Operators refill a stack of card pads through this door and watch the stack's level through it while the machine runs.

- It hangs between two legs whose inner faces are 477 mm apart, flush with their front.
- It covers at least the heights from 650 to 1,070 mm above the floor.
- Two hinges on the left leg are centred at 720 and 1,000 mm. Each wing takes two M5 screws, 28 mm apart, on a line 28.4 mm from the leg's inner face.
- A magnetic catch sits on the right leg at 860 mm, behind the door. It holds a coded striker of 10 x 40 x 2 mm, stuck to the back of the door at its free edge.
- A 50 N push at the middle must not bow it 100 mm inward, where the pad guides begin.
- The hall may be 20 °C warmer or cooler than at fitting.
- 30 a year.

It has to be seen through and survive knocks, so I use polycarbonate. A flat sheet of 4.76 mm, 471 x 445 mm, weighs about 1.2 kg and needs no frame. A 50 N push at the middle bows it about 9 mm, well short of the pad guides.

The width leaves a 3 mm gap at each leg. Over 20 °C the sheet grows about 0.6 mm, so it cannot jam. The four hinge holes are 6.6 mm for M5 screws, which gives it room to move there too.

Instead of a handle there is a 22 mm finger hole, level with the catch and 45 mm from the free edge, so the pull acts close to the magnet. Outline and holes are routed in one clamping, with 5 mm corners.

CAD program (FreeCAD, mm):

```python
"""Front guard door, drawn lying flat with its outer face up.

x runs to the right from its middle, y up from its lower edge, which hangs 636 mm above the floor.
"""

import FreeCAD as App
import Part
from FreeCAD import Vector

PANE = 4.76
CLEAR = {3: 3.4, 4: 4.5, 5: 5.5, 6: 6.6, 8: 9.0, 10: 11.0, 12: 13.5, 16: 17.5, 20: 22.0}
SIDES = (-1, 1)
DOOR_GAP = 3
TUBE = 50.8
STATION_HALF = 264
GUARD_DOOR_Z = 636
GUARD_DOOR_H = 445
GUARD_HINGE_ZS = (720, 1000)
GUARD_HINGE_PITCH = 28
CATCH_Z = 860
FINGER_PULL = 22


def hole(x, y, radius):
    return Part.makeCylinder(radius, PANE + 2, Vector(x, y, -1))


STATION_CROSS_L = 2 * STATION_HALF - TUBE


def clear_sheet(width, height, screws, radius):
    sheet = Part.makeBox(width, height, PANE, Vector(-width / 2, 0, 0))
    corners = [e for e in sheet.Edges if e.BoundBox.ZLength > PANE / 2]
    sheet = sheet.makeFillet(radius, corners)
    return sheet.cut([hole(x, y, CLEAR[6] / 2) for x, y in screws])


FRONT_GUARD_W = STATION_CROSS_L - 2 * DOOR_GAP
width = FRONT_GUARD_W
hand = -1

spots = [(hand * (width - TUBE) / 2, z - GUARD_DOOR_Z + j * GUARD_HINGE_PITCH / 2) for z in GUARD_HINGE_ZS for j in SIDES]
part = clear_sheet(width, GUARD_DOOR_H, spots, 5)
part = part.cut(hole(-hand * (width / 2 - 45), CATCH_Z - GUARD_DOOR_Z, FINGER_PULL / 2))

result = part
Part.show(result)
```
